Three of these bring motor power to the nested ring gears in a painting robot's wrist: 900 a year.

- Datum: front face of the front bearing, on the shaft's axis; forward is positive.
- Ring gears: module 1.5, 20° pressure angle, 104, 84 and 68 teeth, at centre distances of 91.5, 76.5 and 64.5 mm. Each lies from +1 to +13 mm.
- Bearings: two needle bearings, 22 x 30 x 13 mm, without inner rings, from 0 to -26 mm.
- Behind them, from -28 mm, a steel tube of 20 mm outside and 10 mm bore brings the torque. Its end may be reamed and cross-drilled.
- Peak torque 21 Nm, reversing.
- Forward of the datum the housing leaves a bore of 32 mm.
- The part must stand clear of the front bearing.
- Gear grease, up to 40 °C outside.

The centre distances settle the teeth: 2·91.5/1.5 - 104 = 18, and the other two rings give 18 as well. One part serves all three. The 13 mm face overlaps each ring by 0.5 mm on both sides, and the 30 mm tip circle passes the 32 mm bore.

The bearings have no inner rings, so needles run on the shaft itself. That decides case-hardened 16MnCr5 with a ground journal of 21.99 mm. The tooth roots lie outside the journal, so the hob runs out freely.

Behind a shoulder, a 12 mm stub, 28 mm long, goes into the reamed tube. The tube is shrunk on and should hold well over the 21 Nm peak; this is to be tested. A 4 mm cross pin secures it. Across the pin's hole the stub has π·12³/16 - 4·12²/6 = 243 mm³, so 21 Nm gives 86 MPa.

CAD program (build123d, mm):

```python
"""Pinion shaft. Z points forward; its zero is the rear face of the teeth, 0.5 mm forward of the brief's datum."""

import math
from collections import namedtuple
from build123d import *
from build123d.topology import SkipClean

PITCH = {3: 0.5, 4: 0.7, 5: 0.8, 6: 1, 8: 1.25, 10: 1.5, 12: 1.75, 16: 2}
LEAD = 0.5  # lead-in chamfer of seats and spigots


def cos(degrees):
    return math.cos(math.radians(degrees))


def frame(origin, z, x):
    return Plane(origin, x_dir=x, z_dir=z).location


HERE = Location()
SIDE = frame((0, 0, 0), (0, -1, 0), (1, 0, 0))  # sketches in X and Z, grows toward -Y


def up(z):
    return Pos(0, 0, z)


def outline(points):
    """A closed wire through (x, y); a third number rounds that corner, starting so far before it, or chamfers it if negative."""
    ends = []
    for before, here, after in zip([points[-1], *points], points, [*points[1:], points[0]]):
        p, back = Vector(*here[:2]), here[2] if len(here) > 2 else 0
        a, b = ((Vector(*q[:2]) - p).normalized() for q in (before, after))
        ends.append((p + a * abs(back), -a, p + b * abs(back), back))
    edges = []
    for (start, heading, end, back), following in zip(ends, [*ends[1:], ends[0]]):
        if back:
            edges.append(Edge.make_tangent_arc(start, heading, end) if back > 0 else Edge.make_line(start, end))
        if (following[0] - end).length > 1e-6:
            edges.append(Edge.make_line(end, following[0]))
    return Wire(edges)


def slab(shape, z0, z1, at=HERE):
    wire = shape if isinstance(shape, Wire) else outline(shape)
    return Solid.extrude(Face(wire), (0, 0, z1 - z0)).moved(at * up(z0))


def rod(r, z0, z1, at=HERE):
    return Solid.make_cylinder(r, abs(z1 - z0)).moved(at * up(min(z0, z1)))


def turned(profile, at=HERE):
    """Revolves a closed profile of (radius, z) about Z."""
    return Solid.revolve(Face(outline(profile)).moved(SIDE), 360, Axis.Z).moved(at)


Hole = namedtuple("Hole", "at d depth kind")  # drill, ream, thread (through), tap (blind), mark (blind), port (for grease), seat or sink (for a head)


def holes(places, d, depth, kind="drill", below=0):
    return [Hole(p * up(-below), d, depth, kind) for p in places]


PORT_PITCH = 1
PORT_THREAD = 12


def drill(table):
    """Cuts a table of holes from the piece that is being built."""
    for kinds in (("seat", "sink"), ("drill", "ream", "thread", "tap", "mark", "port")):
        tools = []
        for at, d, depth, kind in (h for h in table if h.kind in kinds):
            if kind == "seat":
                tools.append(rod(d / 2, 0, depth + 1, at))
            elif kind == "sink":
                tools.append(turned([(0, -d / 2), (d / 2 + 1, 1), (0, 1)], at))
            elif kind == "tap":
                core, end = (d - PITCH[d]) / 2, -depth - 2 * PITCH[d]
                tools.append(turned([(0, 0.5), (0, end), (core, end), (core, -depth), (d / 2, -depth), (d / 2, 0.5)], at))
            elif kind == "port":
                core = (d - PORT_PITCH) / 2
                tools.append(turned([(0, 3), (0, -depth), (core, -depth), (core, -PORT_THREAD), (d / 2, -PORT_THREAD), (d / 2, 3)], at))
            else:
                tools.append(rod(d / 2, 0.5, -depth - 0.5, at))
        if tools:
            add(tools, mode=Mode.SUBTRACT)


def lathed(profile, table=()):
    """A turned piece with its holes."""
    with BuildPart() as piece:
        with BuildSketch(Plane.XZ):
            add(Face(outline(profile)))
        revolve(axis=Axis.Z)
        drill(table)
    return piece.part


PRESSURE_ANGLE = 20
WRIST_BACKLASH = 0.07
Spur = namedtuple("Spur", "module teeth z0 z1 backlash", defaults=(WRIST_BACKLASH,))


def involute(base, r):
    angle = math.acos(min(1, base / r))
    return math.tan(angle) - angle


def tip(gear):
    return gear.module * (gear.teeth / 2 + 1)


def spur_gaps(gear):
    """The tooth spaces of a hobbed wheel; the first lies on +X."""
    m, pitch = gear.module, gear.module * gear.teeth / 2
    base, root = pitch * cos(PRESSURE_ANGLE), pitch - 1.25 * m
    half = lambda r: (math.pi * m / 4 + gear.backlash / 2) / pitch + involute(base, r) - involute(base, pitch)
    foot, top = max(root + 0.45 * m, base), pitch + 1.25 * m
    flank = [(root, 0.16 * m / root), (root + 0.11 * m, half(foot) - 0.12 * m / root), (foot, half(foot)), (pitch + 0.1 * m, half(pitch + 0.1 * m)), (top, half(top))]
    left, right = ([Vector(r * math.cos(a), side * r * math.sin(a)) for r, a in flank] for side in (1, -1))
    arcs = [Edge.make_three_point_arc(*side[k:k + 3]) for side in (left, right) for k in (0, 2)]
    gap = Wire([*arcs, Edge.make_line(left[0], right[0]), Edge.make_line(left[-1], right[-1])])
    return [slab(gap, gear.z0 - 0.2, gear.z1 + 0.2, Rot(0, 0, 360 * k / gear.teeth)) for k in range(gear.teeth)]


RING_PINION = Spur(1.5, 18, 0, 13)
SHAFT_BEARING = (22, 30, 13)  # sealed needle bearing; two carry each pinion, and a clamp coupling on the tube's far end holds the shaft endwise
SHAFT_R = 10
SHAFT_BORE = 6
JOURNAL_R = SHAFT_BEARING[0] / 2 - 0.005
STUB_R = SHAFT_BORE + 0.017
SHAFT_END, STUB = -2.5 - 2 * SHAFT_BEARING[2], 28  # where the tube ends, and the length of the pinion's stub in it
CROSS_PIN = frame((0, 0, SHAFT_END - STUB / 2), (1, 0, 0), (0, 1, 0))
PINION_SHAFT_PROFILE = [(0, RING_PINION.z1), (0, SHAFT_END - STUB), (STUB_R - LEAD, SHAFT_END - STUB), (STUB_R, SHAFT_END - STUB + LEAD), (STUB_R, SHAFT_END), (SHAFT_R, SHAFT_END), (JOURNAL_R, SHAFT_END + 2),
                        (JOURNAL_R, 0), (tip(RING_PINION), 0), (tip(RING_PINION), RING_PINION.z1 - LEAD), (tip(RING_PINION) - LEAD, RING_PINION.z1)]
PINION_SHAFT_HOLES = holes([CROSS_PIN * up(SHAFT_BORE)], 4, 2 * SHAFT_BORE, "ream")
profile = PINION_SHAFT_PROFILE
gear = RING_PINION
table = PINION_SHAFT_HOLES

with BuildPart() as wheel, SkipClean():
    add(lathed(profile, table).cut(*spur_gaps(gear)), clean=False)

result = wheel.part
```
